Covers the screws on the side of a robot's arm joint. Four per robot, 12,000 a year. Datum: the flat rim it lies on, x outward; heights from the joint's axis.

- The rim is an oval, 34 wide, from 17 above the axis to 42.4 below it. The cap should continue that outline.
- One screw head, 5.5 across, stands 1.1 out of the rim's plane at 35 below the axis.
- A hole of 3 mm, 3.5 deep, lies 12.5 above the axis.
- Two slots lie 24.5 below the axis, each 2.2 wide and 5 high, with outer edges 15.3 from the middle. Behind them is an edge to catch on, 9.4 inside the rim's plane.
- No visible fastener; pets chew and scratch at it.
- The finished joint may be no more than 64 wide; the rims stand 54 apart.

With no fastener allowed in view, the cap has to snap in, and PC-ABS bends far enough for that. Two legs, 1.3 mm thick, reach through the slots, and their barbs catch by 0.65 mm. Down to the rim's plane each leg is one with the cap's rim, so only the 9.6 mm from there to the barb bends. The bending strain is 3 × 1.3 × 0.65/(2 × 9.6²), or 1.4%, which the plastic stands.

The barbs are square behind, so that a claw can't pull the cap off. The price is that a repairer can't either without risk to it. A pin of 2.8 mm enters the upper hole and keeps that end from shifting.

The cap is 4 mm thick in all, which makes the joint 62 mm wide. Its face and rim are 2 mm, and the hollow behind clears the screw head by about 0.9 mm. The outer edge is rounded to 3.9 mm, so that teeth find little to grip. A slide in the mould forms each barb.

The model, in build123d:

```python
"""Cheek cap. Here x runs out from the joint's middle, so the rim it lies on is at x = 27; z is the height from the joint's axis."""

import math
from functools import cache
from build123d import *

DRAFT = 0.6
SIDES = (-1, 1)
X = Vector(1, 0, 0)
Y = Vector(0, 1, 0)
CHEEK_X = (20.5, 27, 31)
CHEEK_R = 17.5
CAP_PEG_Z = 12.5
HOOK_X, HOOK_Y, HOOK_Z = 17.4, 15.3, -24.5  # where a cheek cap's legs catch


def lean(length, draft=DRAFT):
    return length * math.tan(math.radians(draft))


def oblong(wide, high, r=0):
    with BuildSketch() as sketch:
        if not r:
            Rectangle(wide, high)
        elif r < min(wide, high) / 2 - 1e-6:
            RectangleRounded(wide, high, r)
        else:
            SlotOverall(max(wide, high), min(wide, high), rotation=90 * (high > wide))
    return sketch.sketch.face()


def pad(at, way, wide, high, length, r=0, draft=DRAFT):
    """A drafted pad, rib or pocket. Wide runs along x, or along y where the pad's own way is x."""
    plane, less = Plane(origin=at, x_dir=Y if Vector(way).X else X, z_dir=way), lean(length, draft)
    ends = plane * oblong(wide, high, r), plane.offset(length) * oblong(wide - 2 * less, high - 2 * less, r and r - less)
    return Solid.make_loft([end.outer_wire() for end in ends], ruled=True) if draft else Solid.extrude(ends[0], plane.z_dir * length)


def figure(points):
    """A plane figure through (u, v) corners; a third number rounds that corner."""
    with BuildSketch() as sketch:
        with BuildLine():
            Polyline([p[:2] for p in points], close=True)
        make_face()
        for u, v, r in (p for p in points if len(p) > 2):
            fillet(sketch.vertices().sort_by_distance((u, v, 0))[0], r)
    return sketch.sketch.face()


def turned(points, plane=Plane.XY, arc=360):
    """A figure of (radius, height) corners, revolved about the plane's normal."""
    return plane * Solid.revolve(Plane.XZ * figure(points), arc, Axis.Z)


def prism(points, plane, length):
    return Solid.extrude(plane * figure(points), plane.z_dir * length)


def cheek_oval(x, inset, length, draft=DRAFT):
    r = CHEEK_R - 0.4 - inset
    return pad((x, 0, -12.7), X, 2 * r, 2 * r + 25.4, length, r, draft)


@cache
def make_cheek_cap():
    back, face = CHEEK_X[1:]
    with BuildPart() as room:
        add(cheek_oval(back - 1, 2, face - back - 1, 0))
        fillet(room.faces().sort_by(Axis.X)[-1].edges(), 1.9)
    with BuildPart() as cap:
        add(cheek_oval(back, 0.06, face - back, 0))
        fillet(cap.faces().sort_by(Axis.X)[-1].edges(), 3.9)
        add(room.part, mode=Mode.SUBTRACT)
        add(turned([(0, -1), (1.4, -1), (1.4, 4), (1.1, 4.5), (0, 4.5)], Plane(origin=(face - 2, 0, CAP_PEG_Z), z_dir=-X)))
        add([pad((face - 1.6, s * (HOOK_Y - 0.75), HOOK_Z), -X, 1.3, 4.4, face + 0.4 - HOOK_X) for s in SIDES])  # spring legs
        add([prism([(HOOK_X + x, s * (HOOK_Y + y)) for x, y in ((0, -0.9), (0, 0.65), (-0.3, 0.65), (-2, -0.35), (-2, -0.9))], Plane.XY.offset(HOOK_Z - 1.5), 3) for s in SIDES])  # barbs
    return cap.part


result = make_cheek_cap()
```
